Top plate of a robot carriage, 40 a year. It ties the carriage to two rail blocks on top of a beam and tows the energy chain.

Datum: rail centre line and carriage middle; x towards the wall.
- Blocks below at (0, ±210), four M10 each on a 60 square, with 5 mm of resin cast between while the carriage is jacked level.
- Side plates, inner faces 590 apart, meet this plate only from x 88 to 200.
- A fixed roof covers everything up to x 75; its lowest edge is 40 above our underside. Stay behind x −90.
- Chain bracket underneath at (310, 50), four M6 at 116 × 36. Its cables, 95 wide, rise through our plate between y 115 and 170.
- Two M18 × 1 sensors at (150, ±100), looking down.
- One M6 earth point, two M12 eye bolts.

The blocks may have to carry the whole moving tonne.

The side plates hold this plate along only 112 mm at each end, and the blocks sit in front of that. Bending there decides the thickness. If the upper blocks carry the whole tonne, each side has 4.9 kN acting 85 mm in from its side plate. Across 112 mm of 20 mm plate that is about 56 MPa of bending. The blocks also sit 144 mm in front of that edge's middle, and the twist adds about 53 MPa of shear; S235 takes both.

The plate is laser cut, 455 × 590 mm, and welded in. It starts at x −60, just in front of the block screws, and runs back to x 395 to cover the chain bracket. Its top lies 20 mm under the roof's lowest edge.

A 125 × 130 mm window, centred at y 155, lets the cables rise straight out of the chain. It starts 10 mm beyond the bracket.

Sensors, eye bolts and jack screws have threads right through. The M6 threads are blind: the bracket's from below, the earth's from above.

The part in build123d (millimetres):

```python
"""Bridge. z = 0 is its underside. The rail's centre line lies at x = 650 here, so take 650 off for the brief's x."""

from typing import NamedTuple
from build123d import *

PZ = (0, 0, 1)
NZ = (0, 0, -1)
PITCH = {3: 0.5, 4: 0.7, 5: 0.8, 6: 1, 8: 1.25, 10: 1.5, 12: 1.75, 16: 2, 20: 2.5}
CLEARANCE = {3: 3.4, 4: 4.5, 5: 5.5, 6: 6.6, 8: 9, 10: 11, 12: 13.5, 16: 17.5, 20: 22}


class Holes(NamedTuple):
    """Like holes: their mouths, direction, drill and full depth; a thread, a reamed size, or a counterbore (d, height) above the mouth."""
    at: list
    along: tuple
    d: float
    depth: float
    thread: float = 0
    pitch: float = 0
    deep: float = 0
    ream: float = 0
    sink: tuple = ()


def tapped(m, at, along, deep, through=False, pitch=0, sink=()):
    pitch = pitch or PITCH[m]
    deep += 2.5 * pitch * through
    return Holes(at, along, round(m - pitch, 2), deep + 3 * pitch, m, pitch, deep, sink=sink)


def passing(m, at, along, length, sink=()):
    return Holes(at, along, CLEARANCE[m], length + 1, sink=sink)


def row_of(count, pitch, middle=0.0):
    return [middle + (k - (count - 1) / 2) * pitch for k in range(count)]


BEAM_X = 730
BEAM_W = 300
BEAM_BACK = BEAM_X + BEAM_W / 2
PLATE = 20
RAIL_X = 650
BLOCK_GRID = row_of(2, 60)
BLOCK_Y = row_of(2, 420)
TRAY_W = 160
CHAIN_X = BEAM_BACK + TRAY_W / 2
CHAIN_SCREWS = [(x, y) for x in row_of(2, 116) for y in row_of(2, 36)]
CHAIN_TOW_Y = 50
CARRIAGE_LENGTH = 620
CHEEK_T = 15
CARRIAGE_INSIDE = CARRIAGE_LENGTH - 2 * CHEEK_T
JACK_SCREW = (10, 30)
BRIDGE_X = (590, 1045)  # top plate, which also draws the energy chain
CHAIN_HOLE, CHAIN_WINDOW = (CHAIN_X, 155), (125, 130)
BLOCK_BOLTS = [(RAIL_X + x, at + y) for at in BLOCK_Y for x in BLOCK_GRID for y in BLOCK_GRID]
SWITCH_X = 800
SWITCH_Y = row_of(2, 200)
BRIDGE_EARTH = (CHAIN_X - 130, 265, PLATE)
BRIDGE_HOLES = [passing(10, [(x, y, PLATE) for x, y in BLOCK_BOLTS], NZ, PLATE), tapped(6, [BRIDGE_EARTH], NZ, 13),
                tapped(18, [(SWITCH_X, y, 0) for y in SWITCH_Y], PZ, PLATE, True, 1), tapped(6, [(CHAIN_X + x, CHAIN_TOW_Y + y, 0) for x, y in CHAIN_SCREWS], PZ, 14),
                tapped(JACK_SCREW[0], [(RAIL_X, y, PLATE) for y in BLOCK_Y], NZ, PLATE, True), tapped(12, [(780, y, PLATE) for y in BLOCK_Y], NZ, PLATE, True)]  # jack screws, eye bolts


def corners(outline):
    """A turned outline as points (radius, z), with its chamfers cut."""
    points, out = [Vector(row[0] / 2, row[1]) for row in outline], []
    for k, (row, p) in enumerate(zip(outline, points)):
        neighbours = (points[k - 1], points[(k + 1) % len(points)])
        out += [p + (q - p).normalized() * row[2] for q in neighbours] if len(row) > 2 else [p]
    return [(p.X, p.Y) for p in out]


def outline_face(points, plane=Plane.XY):
    with BuildSketch(plane, mode=Mode.PRIVATE) as sketch:
        with BuildLine():
            Polyline(*points, close=True)
        make_face()
    return sketch.sketch


def turned(outline):
    with BuildPart(mode=Mode.PRIVATE) as body:
        revolve(outline_face(corners(outline), Plane.XZ), Axis.Z)
    return body.part


def toward(at, z_dir, x_dir=None):
    return Plane(origin=at, x_dir=x_dir, z_dir=z_dir).location


def drill(*patterns):
    """Cuts hole patterns into the part that is being built."""
    for h in patterns:
        wide, lift = h.thread or h.ream, h.sink[1] if h.sink else 0
        rows = [(0, -lift)] + ([(h.sink[0], -lift), (h.sink[0], 0)] if h.sink else [])
        rows += [(wide, 0), (wide, h.deep), (h.d, h.deep)] if wide else [(h.d, 0)]
        tool = turned(rows + [(h.d, h.depth), (0, h.depth + 0.3 * h.d)])
        add([toward(p, h.along) * tool for p in h.at], mode=Mode.SUBTRACT)


with BuildPart() as bridge:
    with BuildSketch():
        with Locations((sum(BRIDGE_X) / 2, 0)):
            RectangleRounded(BRIDGE_X[1] - BRIDGE_X[0], CARRIAGE_INSIDE, 10)
        with Locations(CHAIN_HOLE):
            RectangleRounded(*CHAIN_WINDOW, 10, mode=Mode.SUBTRACT)
    extrude(amount=PLATE)
    drill(*BRIDGE_HOLES)

result = bridge.part
```
